After a flat encoder battery, a fitter must set each robot axis by eye to the right turn of its motor. We want a small mark for this, used in facing pairs: one on the fixed side of a joint, one on the moving side, with 2 mm between their edges.

Each sits on a machined pad with two M4 threads, 24 mm apart along the direction of motion and 10 deep. The line to be read lies midway between them, across the motion. The tightest joint moves its marks 7 mm for one motor turn; the encoder finds the angle within that turn.

The marks are wiped, greased and knocked, and must stay legible for the machine's life. Three pairs go on each robot: 1,800 marks a year.

One motor turn is 7 mm at the mark, so the eye only has to choose within about 3 mm. A plain line does that; no scale is needed.

The mark is a flat plate, 40 × 20 mm, of 3.04 mm stainless sheet. It needs no paint that could fill the line or wear off. The laser engraves the line and cuts the outline and both holes in the same holding, so the line sits true to the screws at no extra cost. Tumbling takes off the burrs.

The line is 0.2 mm wide and 0.3 deep, so wiping doesn't erase it. It runs 18 mm across the plate and stops 1 mm short of each long edge, close enough to be compared with its partner over the gap. Holes of 4.5 mm take the M4 screws, whose 7 mm heads stay well clear of the line. The corners have a 2 mm radius.

The model, in build123d:

```python
"""Zero mark."""

import math
from collections import namedtuple
from build123d import *

CLEAR = {3: 3.4, 4: 4.5, 5: 5.5, 6: 6.6, 8: 9, 10: 11, 12: 13.5, 16: 17.5}
MARK = (40, 20, 3.04)
Round = namedtuple("Round", "x y r")


def outline(*corners):
    """A sketch, anticlockwise: (x, y) is a corner, (x, y, r) a rounded one, and a Round a circle that the edge wraps."""
    spots = [(Vector(*c[:2]), c.r if isinstance(c, Round) else 0) for c in corners]
    legs = []
    for (a, ra), (b, rb) in zip(spots, spots[1:] + spots[:1]):
        out = (b - a).normalized().rotate(Axis.Z, math.degrees(math.asin((ra - rb) / (b - a).length)) - 90)
        legs.append((a + out * ra, b + out * rb))
    with BuildSketch() as sketch:
        with BuildLine():
            for (start, end), (onward, _) in zip(legs, legs[1:] + legs[:1]):
                Line(start, end)
                if (onward - end).length > 0.001:
                    TangentArc(end, onward, tangent=end - start)
        make_face()
        for corner in corners:
            if len(corner) == 3 and not isinstance(corner, Round):
                fillet(sketch.vertices().sort_by_distance(corner[:2])[0], corner[2])
    return sketch.sketch


def panel(x0, x1, y0, y1, radius=0):
    return outline(*[(x, y, radius) if radius else (x, y) for x, y in ((x0, y0), (x1, y0), (x1, y1), (x0, y1))])


def prism(sketch, plane, start, end, edge=0):
    """A straight body between two offsets from a plane."""
    with BuildPart() as body:
        extrude(plane.offset(start) * sketch, end - start)
        if edge:
            ends = body.faces().sort_by(Axis(plane.origin, plane.z_dir))
            fillet(ends[0].edges() + ends[-1].edges(), edge)
    return body.part


MARK_HOLES = [(-12, 0), (12, 0)]
MARK_TICK = 0.3
MARK_LINE = (1 - MARK[1] / 2, MARK[1] / 2 - 1)
shape = panel(-MARK[0] / 2, MARK[0] / 2, -MARK[1] / 2, MARK[1] / 2, 2)
screws = MARK_HOLES
line = MARK_LINE

with BuildPart() as mark:
    with BuildSketch():
        add(shape)
        with Locations(*screws):
            Circle(CLEAR[4] / 2, mode=Mode.SUBTRACT)
    extrude(amount=MARK[2])
    add(prism(panel(-0.1, 0.1, *line), Plane.XY, MARK[2] - MARK_TICK, MARK[2] + 1), mode=Mode.SUBTRACT)

result = mark.part
```
